A scissor lift has two links at each level whose ends must travel level. Each such end has a 20 mm bronze roller, and this part guides it. Two stand on the lift's base, two hang from its head; 480 a year.

Measured from the middle of the roller's travel: the mounting face is 22 mm away, with countersunk M5 screws coming through it 43 mm either side. The roller runs 49.2 mm in all and must be stopped 0.3 mm beyond each end. On the other side of the axis, a folding link passes 17 mm away at the near end.

The roller presses toward the mounting face with up to 450 N and away from it with up to 80 N, when the load stands in a corner. A drive fault can push it against an end with 3.5 kN. Dry and lightly greased, under a bellows.

The roller has to be held both ways, since a corner load can lift it, so I choose a closed slot over an open rail. The slot's ends then serve as the lift's hard stops.

The part is S355 plate, 9.53 mm thick and 100 mm long. It is laser-cut with stock left on foot and slot. The foot is milled and tapped first, and the slot is milled from it, so every roller runs at the same distance from its mounting face. Zinc plating follows.

The slot is 20.1 mm wide and 69.8 mm long, which gives the roller 49.8 mm. Toward the foot 12 mm of steel carries the weight. The outer lip is only 5 mm, because the folded link leaves 2 mm above it. Its 80 N over about 60 mm makes roughly 30 MPa.

At an end stop, 3.5 kN x 22 mm is 77 N m. Screws 86 mm apart take that with less than 1 kN of pull. Their threads are 12 mm deep.

The model, in build123d:

```python
"""Track."""

import math
from build123d import *

THICK = 9.53
PITCH = {3: 0.5, 4: 0.7, 5: 0.8, 6: 1, 8: 1.25, 10: 1.5, 12: 1, 22: 1}
FOOT_THREAD = 12
SIDES = (-1, 1)


def cos(angle):
    return math.cos(math.radians(angle))


LINK_L = 250
LINK_ANGLE = 31
LINK_LOW = 10
LINK_HIGH = 38
PIVOT_H = 22
PIVOT_BACK = 15
SPAN = LINK_L * cos(LINK_ANGLE)
NUT_IN, NUT_OUT = SPAN - LINK_L * cos(LINK_LOW), SPAN - LINK_L * cos(LINK_HIGH)
ROLLER_D = 20
ROLLER_PLAY = 0.1
OVERRUN = 0.3
TRACK_RUN = NUT_OUT - NUT_IN + 2 * OVERRUN
TRACK_L = 100
TRACK_SCREW = 43
UP = (0, 0, 1)
SOUTH = (0, -1, 0)


def at(x, y, z, up=UP):
    """A place whose z axis points along up."""
    return Location(Plane((x, y, z), x_dir=(0, 1, 0) if up[0] else (1, 0, 0), z_dir=up))


def tapped(places, size, depth):
    """Blind tapped holes, drilled three pitches deeper than the thread."""
    with Locations(*places):
        CounterBoreHole(round(size - PITCH[size], 1) / 2, size / 2, depth, depth + 3 * PITCH[size])


def outline(points, radius=0):
    """A polygon; a third number rounds that corner by a radius of its own."""
    with BuildSketch() as sketch:
        Polygon(*[p[:2] for p in points], align=None)
        for point in points:
            if r := point[2] if len(point) > 2 else radius:
                fillet(sketch.vertices().sort_by_distance((*point[:2], 0))[0], r)
    return sketch.sketch


def foot_block(length, fix, stock=0):
    """A plate about the middle of the roller's travel, y up, tapped in the edge that it stands on; a blank has stock on that edge."""
    foot = -PIVOT_H - stock
    extrude(outline([(-length / 2, foot), (length / 2, foot), (length / 2, PIVOT_BACK, 8), (-length / 2, PIVOT_BACK, 8)]), THICK / 2, both=True)
    tapped([at(side * fix, foot, 0, SOUTH) for side in SIDES], 5, FOOT_THREAD)


stock = 0

with BuildPart() as track:
    foot_block(TRACK_L, TRACK_SCREW, stock)
    with BuildSketch():
        SlotCenterToCenter(TRACK_RUN - ROLLER_PLAY, ROLLER_D + ROLLER_PLAY)
    extrude(amount=THICK, both=True, mode=Mode.SUBTRACT)

result = track.part
```
